- Housing of a hydraulic breaker, about 880 J a blow. Datum: mounting flange's outer face, on the piston's axis; z toward the chisel.
- Flange plate: z = 0 to 30, welded on. Housing ends at z = 790.
- Piston liner: seats of 146, 144, 142 and 140 mm from z = 30, 69, 381 and 416, to 455.
- Chisel bush: 140 mm, z = 562 to 790. An M16 screw at z = 740 keeps it in, and an M8 nipple at z = 770 greases it, both from y = −100.
- Control spool: 32 mm, axis x = 108, z = 92 to 245; its cap, 34 mm, above.
- Four oil galleries link liner and spool, at z = 92, 140, 180 and 304. Another way joins z = 106 to 367.
- Accumulator: face at x = −168, z = 185; six M12 on R76.
- Hoses: M26 × 1.5 at (−45, ±118, 148).
- Drain, from the liner at z = 59 and 407: M16 × 1.5 at (20, 114, 148).
- Two chisel retainers, 75 × 20 mm, along x at y = ±44, z = 660, locked by a 10 mm pin along y at x = −94.
- Oil up to 23 MPa; 20 kN sideways at the chisel's tip, z = 1370.
- 100 a year.

The oil ways decide the process. The way between z = 106 and 367 leaves the bore and comes back to it, and no single drilled hole can do that. Sand casting in steel cores it at 28 mm, along with the drain and the four pockets to the spool, and a pattern is affordable at 100 a year.

The mould parts on y = 0, and the sides have 1.5° of draft. The main bore is cored at 132 mm, which leaves 4 mm a side under the 140 mm seats. These are bored and ground after the flange is welded on, because welding would distort them. Straight ways to the hoses are drilled, and their outer ends plugged.

The two M26 ports need a flat face to seal on. The boss's plain cast face would slope by 2° there, and lie about 3 mm short of z = 148. So the boss is cast 7 mm nearer the flange round each of them, and about 4 mm is milled off, which leaves a flat at least 40 mm across at z = 148. This, and the drilling of the hose and drain ports, comes before the flange is welded on, because its edge, at y = 112, stands over them.

Walls: beside the liner at z = 367 about 20 mm remain, so 23 MPa gives 23 × 72 / 20 = 83 MPa. In the waist, 212 × 176 mm outside, the side load bends with 20 kN × 0.945 m = 19 kNm, up to 23 MPa, across the narrower way.

Bosses carry the accumulator, the ports and the pin that locks the retainers.

CAD program (FreeCAD, mm):

```python
"""Breaker body."""

import math
import FreeCAD as App
import Part
from FreeCAD import Vector

COARSE = {4: 0.7, 5: 0.8, 6: 1, 8: 1.25, 10: 1.5, 12: 1.75, 16: 2, 20: 2.5, 22: 2.5, 24: 3}
FINE = 1.5  # pitch of ports and plugs
TOOL_FLANGE_T = 30
BREAKER_ROWS = ((TOOL_FLANGE_T, -128, 184, 100, 30, 80), (70, -118, 168, 98, 28, 80), (150, -114, 158, 96, 28, 78), (380, -110, 134, 92, 26, 64),
                (425, -106, 106, 88, 24, 24), (700, -106, 106, 88, 24, 24), (720, -118, 118, 100, 24, 24), (790, -118, 118, 100, 24, 24))
BREAKER_L, DRAFT = BREAKER_ROWS[-1][0], 1.5
CORE_D = 132
SEAT_D = 140
SEAT_L = 228
SEAT_STEPS, STEP_FALL, STEP_LEAD = ((TOOL_FLANGE_T, 146), (69, 144), (381, 142), (416, SEAT_D)), 2, 3
CARRIER_END = 455
GALLERIES = {"feed": (92, 120), "switched": (140, 160), "return": (180, 292), "signal": (304, 324), "lift": (354, 380), "upper drain": (50, 68), "lower drain": (398, 416)}
POCKETS = {"feed": 28, "switched": 20, "return": 26, "signal": 20}  # how much of a gallery is carried across to the spool
WAY_X, WAY_D, WAY_BEND, HOSE_BORE, PILOT_WAY, POCKET_W = -100, 28, 25, 19, 14, 40  # cast and drilled oil ways, and valve pockets
DRAIN_WAY, DRAIN_D, DRAIN_PORT = (38, 92), 18, (20, 114, 148)  # the cast drain's direction and distance from the bore's axis
SPOOL_X = 108
SPOOL_D = 32
SPOOL_FLOOR = 245
VALVE_CAP_SEAT = 34
GREASE_Z = 770
GREASE_WAY = 6
BUSH_SCREW_Z = 740
BUSH_SCREW = (16, 35)
RETAINER_Y = 44
RETAINER_Z = 660
RETAINER_W = 75
RETAINER_T = 20
LOCK_PIN_X = -94
LOCK_BOSS_X, LOCK_PIN_L = -130, 140
RETAINER_SLOT = (RETAINER_W + 0.4, RETAINER_T + 0.4)
VALVE_BOSS_Y = 144
PLUGS = ((-92, 178), (-45, 208), (12, 174))
PLUG_SIZES = (22, 22, 16)
TOOL_PORT = (-45, 118, 148)
TOOL_THREAD = 26
VALVE_BOSS = ((-118, 150, 12), (50, 146, 12), (62, 188, 15), (-50, 240, 22), (-112, 212, 15))
HOSE_PAD, HOSE_FLAT = ((-72, 141, 12), (-18, 141, 12), (-18, 175), (-72, 175)), 40  # cast round each hose port, and milled flat for its seal
ACCUMULATOR_Z, ACCUMULATOR_X, ACCUMULATOR_D, ACCUMULATOR_CIRCLE, ACCUMULATOR_BOLTS = 185, -168, 190, 76, 6
LINK_MOUTH = -117


def sin(angle):
    return math.sin(math.radians(angle))


def cos(angle):
    return math.cos(math.radians(angle))


def tan(angle):
    return math.tan(math.radians(angle))


def swung(origin, angle, u, v=0):
    """The point u along and v across a line that leaves origin at angle."""
    return origin[0] + u * cos(angle) - v * sin(angle), origin[1] + u * sin(angle) + v * cos(angle)


def ring(radius, count, start=0):
    return [swung((0, 0), start + 360 * k / count, radius) for k in range(count)]


def outline(corners, inset=0):
    """A closed convex wire through corners (point,) and rounded corners (point, r), moved inwards by inset."""
    turns = []
    for k, (point, *radius) in enumerate(corners):
        back = (corners[k - 1][0] - point).normalize()
        ahead = (corners[(k + 1) % len(corners)][0] - point).normalize()
        angle = back.getAngle(ahead)
        inwards = (back + ahead) * (1 / math.sin(angle))
        point = point + inwards * inset
        if radius:
            r = radius[0] - inset
            reach = r / math.tan(angle / 2)
            middle = point + inwards * r - (back + ahead).normalize() * r
            turns.append((point + back * reach, middle, point + ahead * reach))
        else:
            turns.append((point, None, point))
    edges = []
    for (start, middle, end), following in zip(turns, turns[1:] + turns[:1]):
        if middle is not None:
            edges.append(Part.Arc(start, middle, end).toShape())
        edges.append(Part.LineSegment(end, following[0]).toShape())
    return Part.Wire(edges)


def slot(a, b, width, way):
    """A round-ended slot from centre a to centre b, extruded by way."""
    end = (b - a).normalize() * (width / 2)
    across = way.cross(b - a).normalize() * (width / 2)
    edges = [Part.Arc(a + across, a - end, a - across).toShape(),
             Part.LineSegment(a - across, b - across).toShape(),
             Part.Arc(b - across, b + end, b + across).toShape(),
             Part.LineSegment(b + across, a + across).toShape()]
    return Part.Face(Part.Wire(edges)).extrude(way)


def tap(place, way, size, depth, pitch=None):
    """A blind tapped hole; way looks into the metal."""
    pitch = pitch or COARSE[size]
    place, way = Vector(*place), Vector(*way)
    return [Part.makeCylinder(size / 2, depth, place, way),
            Part.makeCylinder(round(size - pitch, 1) / 2, depth + 3 * pitch, place, way)]


def breaker_row(z, rear, front, half, rear_r, front_r):
    lean = half * tan(DRAFT)
    return outline([(Vector(rear, 0, z),), (Vector(rear + lean, half, z), rear_r), (Vector(front - lean, half, z), front_r),
                    (Vector(front, 0, z),), (Vector(front - lean, -half, z), front_r), (Vector(rear + lean, -half, z), rear_r)])


ACCUMULATOR_HOLES = [(y, ACCUMULATOR_Z + z) for y, z in ring(ACCUMULATOR_CIRCLE, ACCUMULATOR_BOLTS)]


def drafted(corners, half):
    """Corners (x, z) or (x, z, r), drawn at y = 0 and drafted to both sides."""
    return Part.makeLoft([outline([(Vector(x, y, z), *r) for x, z, *r in corners], abs(y) * tan(DRAFT))
                          for y in (-half, 0, half)], True, True)


def breaker_casting():
    """Without its cores."""
    casting = Part.makeLoft([breaker_row(*row) for row in BREAKER_ROWS], True, True)
    for piece in (
        drafted(VALVE_BOSS, VALVE_BOSS_Y),
        drafted(HOSE_PAD, VALVE_BOSS_Y),
        drafted(((-90, 260), (-160, 275, 15), (-150, 395, 20), (-90, 430)), 42),
        drafted(((-90, 215), (ACCUMULATOR_X + 5, 215), (ACCUMULATOR_X + 5, 285, 30), (-90, 345)), 64),  # blends the accumulator's neck into the rib
        drafted(((-90, 580), (LOCK_BOSS_X, 605, 12), (LOCK_BOSS_X, 700, 12), (-90, 718)), LOCK_PIN_L / 2),
        Part.makeCylinder(ACCUMULATOR_D / 2, -20 - ACCUMULATOR_X, Vector(ACCUMULATOR_X, 0, ACCUMULATOR_Z), Vector(1, 0, 0)),
    ):
        casting = casting.fuse(piece)
    return casting.removeSplitter()


def cast_way(galleries, angle, reach, diameter):
    """It leaves the bore at one gallery, and comes back to it at another."""
    top, low = (sum(GALLERIES[name]) / 2 for name in galleries)
    x, bend = reach - WAY_BEND, WAY_BEND * cos(45)
    path = Part.Wire([
        Part.LineSegment(Vector(0, 0, top), Vector(x, 0, top)).toShape(),
        Part.Arc(Vector(x, 0, top), Vector(x + bend, 0, top + WAY_BEND - bend), Vector(reach, 0, top + WAY_BEND)).toShape(),
        Part.LineSegment(Vector(reach, 0, top + WAY_BEND), Vector(reach, 0, low - WAY_BEND)).toShape(),
        Part.Arc(Vector(reach, 0, low - WAY_BEND), Vector(x + bend, 0, low - WAY_BEND + bend), Vector(x, 0, low)).toShape(),
        Part.LineSegment(Vector(x, 0, low), Vector(0, 0, low)).toShape(),
    ])
    profile = Part.Wire([Part.Circle(Vector(0, 0, top), Vector(1, 0, 0), diameter / 2).toShape()])
    return path.makePipeShell([profile], True, False).rotated(Vector(0, 0, 0), Vector(0, 0, 1), angle)


def breaker_core(start, end):
    """The room in the casting: the bore, a pocket at each of the valve's four galleries, the way from "feed" past the accumulator to "lift",
    and the drain with its branch to the valve boss"""
    branch = Vector(*swung((0, 0), *DRAIN_WAY), PLUGS[2][1]), Vector(PLUGS[2][0] - 4, 98, PLUGS[2][1])
    core = [Part.makeCylinder(CORE_D / 2, end - start, Vector(0, 0, start)),
            cast_way(("feed", "lift"), 180, -WAY_X, WAY_D),
            cast_way(("upper drain", "lower drain"), *DRAIN_WAY, DRAIN_D),
            Part.makeCylinder((DRAIN_D - 1) / 2, (branch[1] - branch[0]).Length, branch[0], branch[1] - branch[0])]
    for name, height in POCKETS.items():
        z = GALLERIES[name][0]
        core.append(slot(Vector(0, 0, z), Vector(SPOOL_X, 0, z), POCKET_W, Vector(0, 0, height)))
    return core


GREASE_PORT, BUSH_SCREW_AT = ((0, -BREAKER_ROWS[-1][3], z) for z in (GREASE_Z, BUSH_SCREW_Z))
BREAKER_PASSAGES = [((TOOL_PORT[0], -TOOL_PORT[1], TOOL_PORT[2]), (0, 0, 1), HOSE_BORE, PLUGS[0][1] - TOOL_PORT[2] + 5),
                    ((LINK_MOUTH, -TOOL_PORT[1], PLUGS[0][1]), (1, 0, 0), HOSE_BORE, TOOL_PORT[0] - LINK_MOUTH + 2),
                    ((PLUGS[0][0], -VALVE_BOSS_Y, PLUGS[0][1]), (0, 1, 0), HOSE_BORE, VALVE_BOSS_Y - 4),
                    ((ACCUMULATOR_X, 0, ACCUMULATOR_Z + 22), (1, 0, 0), 18, WAY_X - ACCUMULATOR_X),
                    ((PLUGS[1][0], VALVE_BOSS_Y, PLUGS[1][1]), (0, -1, 0), HOSE_BORE, VALVE_BOSS_Y - 40),
                    (TOOL_PORT, (0, 0, 1), HOSE_BORE, PLUGS[1][1] - TOOL_PORT[2] + 2),
                    ((SPOOL_X, 0, SPOOL_FLOOR), (0, 0, 1), PILOT_WAY, GALLERIES["signal"][0] + 10 - SPOOL_FLOOR),
                    ((PLUGS[2][0], VALVE_BOSS_Y, PLUGS[2][1]), (0, -1, 0), PILOT_WAY, VALVE_BOSS_Y - 95),
                    (DRAIN_PORT, (0, 0, 1), 10, PLUGS[2][1] - DRAIN_PORT[2]),
                    (GREASE_PORT, (0, 1, 0), GREASE_WAY, 35),
                    (BUSH_SCREW_AT, (0, 1, 0), BUSH_SCREW[0] - COARSE[BUSH_SCREW[0]], 35)]
BREAKER_SEATS = [(0, TOOL_FLANGE_T, CARRIER_END, SEAT_D), (0, BREAKER_L, BREAKER_L - SEAT_L, SEAT_D), (SPOOL_X, GALLERIES["feed"][0], SPOOL_FLOOR, SPOOL_D),
                 (SPOOL_X, TOOL_FLANGE_T, GALLERIES["feed"][0] + 1, VALVE_CAP_SEAT)]
SEAT_PROFILE = [p for z, size in SEAT_STEPS for p in ((z, size + STEP_FALL), (z + STEP_LEAD, size))]
DRILL_POINT = tan(31)


def drilled(mouth, way, d, depth):
    """A round hole with a drill point beyond its depth."""
    mouth, way = Vector(*mouth), Vector(*way).normalize()
    hole = Part.makeCylinder(d / 2, depth, mouth, way)
    return hole.fuse(Part.makeCone(d / 2, 0, d / 2 * DRILL_POINT, mouth + way * depth, way))


def retainer_slot(side):
    length, width = RETAINER_SLOT
    low, high = (Vector(-150, side * RETAINER_Y, RETAINER_Z + end * (length - width) / 2) for end in (-1, 1))
    return slot(low, high, width, Vector(300, 0, 0))


cuts = []
for side in (1, -1):  # the hose ports' faces, milled before the flange is welded on
    near, far = sorted((side * (TOOL_PORT[1] - HOSE_FLAT / 2), side * (VALVE_BOSS_Y + 1)))
    cuts.append(Part.makeBox(HOSE_PAD[1][0] - HOSE_PAD[0][0], far - near, TOOL_PORT[2] - HOSE_PAD[0][1], Vector(HOSE_PAD[0][0], near, HOSE_PAD[0][1])))
cuts += breaker_core(0, BREAKER_L)
seats = [((x, 0, mouth), (0, 0, floor - mouth), d, abs(floor - mouth)) for x, mouth, floor, d in BREAKER_SEATS]
cuts += [drilled(*hole) for hole in (*seats, *BREAKER_PASSAGES)]
profile = [Vector(d / 2, 0, z) for z, d in ((TOOL_FLANGE_T, 0), *SEAT_PROFILE, (SEAT_PROFILE[-1][0], 0))]
cuts.append(Part.Face(Part.makePolygon(profile + profile[:1])).revolve(Vector(0, 0, 0), Vector(0, 0, 1), 360))
cuts += [retainer_slot(side) for side in (1, -1)]
cuts.append(Part.makeCylinder(5, 200, Vector(LOCK_PIN_X, -100, RETAINER_Z), Vector(0, 1, 0)))
for y, z in ACCUMULATOR_HOLES:
    cuts += tap((ACCUMULATOR_X, y, z), (1, 0, 0), 12, 22)
cuts += tap((LINK_MOUTH, -TOOL_PORT[1], PLUGS[0][1]), (1, 0, 0), PLUG_SIZES[0], 17, FINE)
cuts += tap(DRAIN_PORT, (0, 0, 1), 16, 17, FINE)
cuts += tap(GREASE_PORT, (0, 1, 0), 8, 10)
cuts += tap(BUSH_SCREW_AT, (0, 1, 0), BUSH_SCREW[0], 34)
for side in (1, -1):
    for (x, z), size in zip(PLUGS, PLUG_SIZES):
        cuts += tap((x, side * VALVE_BOSS_Y, z), (0, -side, 0), size, 14.5, FINE)
    cuts += tap((TOOL_PORT[0], side * TOOL_PORT[1], TOOL_PORT[2]), (0, 0, 1), TOOL_THREAD, 18.5, FINE)

body = breaker_casting()
for tool in cuts:
    body = body.cut(tool)

result = body.removeSplitter()
Part.show(result)
```
